In a rotary evaporator, a glass tube 22 mm across is held in a turning hub by a slotted sleeve, which this hand-turned nut must press into the hub's taper; the nut also carries the threaded clip that pulls the flask on. From the hub's end face toward the flask, the sleeve's ring-shaped end, 28.8 mm across, stands at 2 mm, the clip's M42 x 2 internal thread starts at 9 mm with its inner shoulder beyond 24 mm, and the tube begins to flare at 28 mm. The hub has an M44 x 1.5 external thread over the last 13 mm before its end. Expect warm glass and splashes of acetone. Yearly need: 3,000.

Two threads and a pressing face have to share one axis, so the nut is a ring with a web across it. PPS with 40% glass stands the solvent and the warmth, and injection moulding makes both threads and the finger grip in one shot, with an unscrewing core for the inner one.

The M44 x 1.5 thread covers 12.5 mm of the hub's. The web starts 2 mm beyond the hub's end, exactly where the sleeve stands, and is 3.5 mm thick. Its 23 mm bore clears the tube by 0.5 mm all round.

Beyond the web a hollow spigot carries the M42 x 2 thread for 12.5 mm. It is 36 mm inside, which keeps its wall at 3 mm at the thread's crests, close to the web's, and at 1.8 mm at its roots. The nut's face ends 3.5 mm short of the clip, so the clip has room to tighten. Outside, 54 mm across, twelve grooves 2 mm deep give the fingers hold and leave 3 mm of wall at the open end, and 2.7 mm at the web, because of their draft.

CAD program (OpenSCAD, mm):

```openscad
// Tube nut. z runs toward the flask, and the hub's end face lies at z = 44.

$fn = 96;
eps = 0.01;

HUB_THREAD = 44;
CLIP_THREAD = 42;
GRIP_NUT_R = 27;

NUT_Z = 31.5;
NUT_END = 49.5;
SPIGOT_END = 62;

function slope(length, angle) = length * tan(angle);
function xy(p) = [p[0], p[1]];
function unit(v) = v / norm(v);

// Arc of radius r that rounds the corner p between its neighbours a and b.
function rounded(a, p, b, r, steps = 16) =
    let (
        u = unit(a - p),
        v = unit(b - p),
        half = acos(u * v) / 2,
        centre = p + unit(u + v) * r / sin(half),
        from = p + u * r / tan(half) - centre,
        to = p + v * r / tan(half) - centre,
        start = atan2(from[1], from[0]),
        sweep = atan2(from[0] * to[1] - from[1] * to[0], from * to)
    )
    [for (i = [0 : steps])
        centre + r * [cos(start + sweep * i / steps), sin(start + sweep * i / steps)]];

// A closed outline through points: [x, y, R] rounds that corner.
function outline(points) =
    let (n = len(points))
    [for (i = [0 : n - 1])
        each len(points[i]) == 3
            ? rounded(xy(points[(i + n - 1) % n]), xy(points[i]), xy(points[(i + 1) % n]), points[i][2])
            : [points[i]]];

module turned(profile) {
    rotate_extrude()
        polygon(outline(profile));
}

// Finger grooves round a grip of radius r, opening toward z1.
module flutes(count, r, d, depth, z0, z1, draft = 1) {
    h = z1 - z0;
    for (i = [0 : count - 1])
        rotate([0, 0, 360 * (i + 0.5) / count])
            translate([r + d / 2 - depth, 0, z0 - eps])
                cylinder(h = h + 2 * eps,
                         r1 = d / 2 - slope(eps, draft),
                         r2 = d / 2 + slope(h + eps, draft));
}

module nut() {
    difference() {
        turned([
            [HUB_THREAD / 2, NUT_Z],
            [GRIP_NUT_R, NUT_Z],
            [GRIP_NUT_R - 0.3, NUT_END, 1],
            [CLIP_THREAD / 2, NUT_END],
            [CLIP_THREAD / 2, SPIGOT_END],
            [18, SPIGOT_END],
            [17.8, NUT_END, 1],
            [11.6, NUT_END],
            [11.5, 46],
            [HUB_THREAD / 2, 46]
        ]);
        flutes(12, GRIP_NUT_R, 14, 2, NUT_Z, NUT_END);
    }
}

nut();
```
